Behind this cover lies a toy's 9 V battery, which a child must not reach without a tool, and the screw must stay with the cover. Taking the bay's centre and the case's outer back as datums, the cover drops into a recess 58.4 x 28.4 mm and 1.8 mm deep, with a round-ended extension 10.9 mm wide reaching up round a screw axis 20.9 mm above centre; there a brass M2.5 insert, 3.5 mm across, lies 7.8 mm deep, flush with the floor of a round well that is 6.6 mm across at the floor and widens outward at 13° a side, and the lower edge has two slots 6.6 mm wide at ±15 mm. The screw is 10 mm long with 4 mm of thread at its tip, a 1.9 mm waist above it and a head 2.1 mm high; a 45 g battery pushes from inside through foam and in drops, and 100,000 covers are needed a year.

One screw and two tongues hold the cover, so there is a single thing to undo. The tongues are 6 mm wide and 1.1 mm thick, and hook 1.6 mm under the recess's lower edge as the cover is tilted in.

It is moulded in ABS, 1.8 mm thick, flush with the back and 0.2 mm clear all round. At the screw a hollow nose reaches down to the insert, so tightening clamps it on the brass rim and the plastic round it, and does not bow the cover.

Inside the nose a 1.5 mm lip is tapped M2.5 after moulding. The screw is threaded through it once, and then its waist runs free there. Below the lip are 4 mm of room, enough for the whole thread, so a loosened screw backs fully out of the insert and still cannot drop out. The head is sunk 2.3 mm and does not stand proud.

Three shallow grooves give a finger some grip.

The model, in FreeCAD:

```python
"""Battery door, drawn in its place in the toy: z is up and y runs out through the back.
The bay's centre is at x = 0, z = 25.6, and the case's outer back at y = 22."""

from math import radians, tan
import FreeCAD as App
import Part
from FreeCAD import Vector

PIN_DRAFT = 0.5
BACK_Y = 22
BAY_Z0 = 12
BAY_Z1 = 39.2
DOOR_X = 29
DOOR_T = 1.8
DOOR_SCREW_Z = 46.5
EAR_W = 10.5
HEAD_SINK = 2.3
TONGUE_X, TONGUE_W, TONGUE_T, TONGUE_L = 15, 6, 1.1, 1.8
NOSE_D = 5.6
NOSE_L = 6
NOSE_FLARE = 12
DOOR_SCREW_D = 2.5
KEEPER_T = 1.5
DOOR_Y, DOOR_SEAT_Y = BACK_Y - DOOR_T, BACK_Y - DOOR_T - NOSE_L
CLEAR_D = 2.9
TUBE_BORE = 5.5
BAY_Z = (BAY_Z0 + BAY_Z1) / 2


def post(x, z, d, y0, y1, flare=PIN_DRAFT):
    """A round post that is d across at y0 and widens toward y1."""
    length = abs(y1 - y0)
    base, way = Vector(x, y0, z), Vector(0, 1 if y1 > y0 else -1, 0)
    if flare:
        return Part.makeCone(d / 2, d / 2 + length * tan(radians(flare)), length, base, way)
    return Part.makeCylinder(d / 2, length, base, way)


def across(points, x0=-60, x1=60):
    """A side profile of (y, z) points, drawn from x0 to x1."""
    corners = [Vector(x0, y, z) for y, z in points]
    return Part.Face(Part.makePolygon(corners + corners[:1])).extrude(Vector(x1 - x0, 0, 0))


def slot(a, b, width, depth):
    """A slot with its end arcs centred on a and b, that runs depth along y."""
    along = (b - a).normalize() * (width / 2)
    side = along.cross(Vector(0, 1, 0))
    outline = Part.Wire([
        Part.LineSegment(a + side, b + side).toShape(),
        Part.Arc(b + side, b + along, b - side).toShape(),
        Part.LineSegment(b - side, a - side).toShape(),
        Part.Arc(a - side, a - along, a + side).toShape(),
    ])
    return Part.Face(outline).extrude(Vector(0, depth, 0))


def door_plate():
    """The battery door with its ear."""
    height = BAY_Z1 - BAY_Z0 + 0.8
    plate = Part.makeBox(2 * DOOR_X, DOOR_T, height, Vector(-DOOR_X, DOOR_Y, BAY_Z - height / 2))
    plate = plate.makeFillet(1, [e for e in plate.Edges if e.BoundBox.YLength > DOOR_T / 2])
    ear = slot(Vector(0, DOOR_Y, DOOR_SCREW_Z - EAR_W), Vector(0, DOOR_Y, DOOR_SCREW_Z), EAR_W, DOOR_T)
    return plate.fuse(ear).removeSplitter()


def make_battery_door(keeper_d=DOOR_SCREW_D):
    seat = BACK_Y - HEAD_SINK
    added = []
    for side in (-1, 1):
        root, face = BAY_Z0 - 0.4, DOOR_Y - TONGUE_T
        tongue = [(face + 0.2, root - TONGUE_L), (DOOR_Y, root - TONGUE_L), (DOOR_Y, root + 2.4), (face, root + 0.8), (face, root - 1)]
        added.append(across(tongue, side * TONGUE_X - TONGUE_W / 2, side * TONGUE_X + TONGUE_W / 2))
    # A nose bears on the insert; it sinks the screw's head, and has room behind its lip for the whole thread
    added.append(post(0, DOOR_SCREW_Z, NOSE_D, DOOR_SEAT_Y, DOOR_Y + 0.5, NOSE_FLARE))
    door = door_plate().multiFuse(added).removeSplitter()
    door = door.cut(post(0, DOOR_SCREW_Z, TUBE_BORE, seat, BACK_Y + 1, 3))
    door = door.cut(post(0, DOOR_SCREW_Z, CLEAR_D, seat - KEEPER_T, DOOR_SEAT_Y - 1))
    door = door.cut(post(0, DOOR_SCREW_Z, keeper_d, DOOR_SEAT_Y, BACK_Y, 0))  # tapped M2.5
    for row in (-1, 0, 1):  # finger grooves
        z = BAY_Z1 - 6 + row * 2.4
        end = (16 - 1.2) / 2
        door = door.cut(slot(Vector(-end, BACK_Y, z), Vector(end, BACK_Y, z), 1.2, -0.4))
    return door.removeSplitter()


result = make_battery_door()
Part.show(result)
```
